The encoder at the foot of a measuring arm's column has a bare glass disk and an open circuit board. It needs a cover against dust that a dealer can take off and refit. Depths run downward from the column's shoulder.
- Column: aluminium spigot, 65 mm across, 6.5 mm long.
- Circuit board: 64 mm across, on the spigot's end, down to 8.1.
- Slip ring and its looped lead, near the middle: down to 17.
- A lead with a plug of 7 x 2.8 mm comes in on the axis and needs room to bend.
- Surroundings: a 72 mm bore all round, free to a depth of 35 but for one screw tip that stands 0.5 mm in.
- No outside load, but it must not work loose when the arm is carried.
- 600 a year.

There is only 3.5 mm between the spigot and the surrounding bore on each side, which leaves no good place for screws. A press fit needs none. The bore is 64.92 mm on a 65 mm spigot. With a 1.5 mm wall that stretches the rim by 0.08 / 65 = 0.12 %, or about 85 MPa in aluminium, well inside what 6061-T6 bears. The rim therefore keeps its size and can be used again. It presses on the spigot with 85 x 1.54 / 32.5 = 4 MPa over 5.7 mm of length, so at a friction of 0.15 it takes about 0.7 kN to shift. A plain rim would lie flat on the column's shoulder, and a blade would find nothing to get under. The rim therefore has two notches through its wall, opposite each other, 8 mm wide and 1.5 mm deep; the rest of the spigot's length still keeps dust out behind them. The dealer unscrews the base core, whose 72 mm bore surrounds the can, and twists a screwdriver in each notch in turn. To refit it, the dealer warms the can to 100 °C, which opens its bore by 0.12 mm, and slips it on. A 0.5 mm lead-in starts it straight.

The outside is 68 mm, 2 mm clear of the bore. The inside is 24.5 mm deep, which leaves 7.5 mm beyond the looped lead for the incoming one to bend. A 10 mm hole in the 1.5 mm end passes the plug. Left open, it would let dust in and rub the lead on its edge, so a blind rubber grommet for a 10 mm hole in 1.5 mm sheet, punched 2 mm in the middle and slit from there to its rim, goes round the lead's two 1.3 mm wires once the plug is through and the can is on and cool. The 2 mm bore stretches over the pair and grips it; a 3 mm one would stay open beside it. The grommet's inner lip, at most 2 mm thick, leaves 5.5 of the 7.5 mm for the bend, four times the thickness of a wire. The can is turned from bar, open end first, because the fit depends on that bore. An 8 mm cutter then mills both notches in one pass across the rim, and they are deburred so that they don't score the spigot.

CAD program (build123d, mm):

```python
"""Encoder can. Keeps dust from the base encoder; its thin rim is pressed on the column's spigot, and is levered off for service at its two notches. A slit grommet closes the hole in its end round the lead.

Drawn upside down: z = 0 is the rim, which lies on the column's shoulder, and z is the depth below it."""

from build123d import *

EDGE = 0.3
LEAD_IN = 0.5
CAN_SEAT, CAN_D = 65, 68  # the column's spigot for the encoder can, wider than the board on its end, and the can's outside
NOTCH = (8, 1.5)  # for a blade under the rim: width, depth
ADD = Mode.ADD


def outline(points, plane=Plane.XY):
    """A sketch through corners (u, v), rounded corners (u, v, radius) and arcs ("via", u, v)."""
    edges = []
    for k, p in enumerate(points):
        after = points[(k + 1) % len(points)]
        if p[0] == "via":
            edges.append(Edge.make_three_point_arc(points[k - 1][:2], p[1:], after[:2]))
        elif after[0] != "via":
            edges.append(Edge.make_line(p[:2], after[:2]))
    face = Face(Wire(edges))
    for u, v, radius in (p for p in points if p[0] != "via" and len(p) == 3):
        face = face.fillet_2d(radius, [face.vertices().sort_by_distance((u, v, 0))[0]])
    return plane.location * (face if face.normal_at().Z > 0 else -face)


def half_section(points, place=Location()):
    """The half section of a turned piece from (diameter, z) or (diameter, z, chamfer); other square outside corners are broken."""
    corners = [Vector(p[0] / 2, p[1]) for p in points]
    sense = sum(a.cross(b).Z for a, b in zip(corners, corners[1:] + corners[:1]))
    broken = []
    for k, (p, here) in enumerate(zip(points, corners)):
        back, on = corners[k - 1] - here, corners[(k + 1) % len(corners)] - here
        square = abs(back.dot(on)) < 1e-6 and on.cross(back).Z * sense > 0 and here.X > 0 and min(back.length, on.length) > 2.5 * EDGE
        size = p[2] if len(p) > 2 else EDGE * square
        broken += [here + back.normalized() * size, here + on.normalized() * size] if size else [here]
    return place * outline([(c.X, c.Y) for c in broken], Plane.XZ)


def turned(points, place=Location(), mode=ADD):
    """Revolves a half section about the z axis of place."""
    revolve(half_section(points, place), Axis.Z.located(place), mode=mode)


bore = CAN_SEAT - 0.08

with BuildPart() as can:
    turned([(bore, 0, LEAD_IN), (CAN_D, 0), (CAN_D, 26, 1.5), (10, 26), (10, 24.5), (bore, 24.5)])
    Box(CAN_D + 2, NOTCH[0], 2 * NOTCH[1], mode=Mode.SUBTRACT)  # right across the rim: both notches

result = can.part
```
